- Keeps two ball bearings in a robot's shoulder housing when somebody pulls the arm outwards.
- Datum: the shaft's axis on the housing's outer face.
- Housing: face 42 mm wide, bore 32 mm, four M3 threads on a 42 mm circle.
- Bearing: its outer ring lies 0.1 mm below the face, and its solid rim runs from 27.6 to 32 mm across. The inner ring and the 20 mm shaft turn.
- An angle sensor, 7 mm thick and 46 mm across, sits against the cap's other side. It is held by the same four screws and needs a flat seat.
- Axial load: 80 N.
- Dust is kept out by the shells around it.
- 200 a year.

The cap has to catch a standing ring and stay off everything that turns. A flat washer-like plate is enough, so it is laser cut from 2.28 mm aluminium sheet, whose two faces also give the sensor its flat seat.

The hole is 28 mm across. It covers the outer ring by 2 mm all round and leaves 4 mm to the shaft. The 80 N spreads over that ring at about 0.4 MPa. The bearings can shift by the 0.1 mm gap and no further.

Outside, the plate is 41 mm square with 6 mm corners, half a millimetre inside the housing's width on each side, so it never stands proud. Four 3.4 mm holes on the 42 mm circle pass the M3 screws, which clamp sensor and cap together.

The part in CadQuery (millimetres):

```python
"""Bearing cap."""

import cadquery as cq

THIN = 2.28
CLEAR = {3: 3.4, 4: 4.5, 5: 5.5, 6: 6.6, 8: 9}
HOUSING_W = 42
CAP_PCD = 42


result = (
    cq.Workplane("XY")
    .box(HOUSING_W - 1, HOUSING_W - 1, THIN, centered=(True, True, False))
    .edges("|Z")
    .fillet(6)
    .faces(">Z")
    .workplane()
    .hole(2 * 14)
    .polarArray(CAP_PCD / 2, 45, 360, 4)
    .hole(CLEAR[3])
)
```
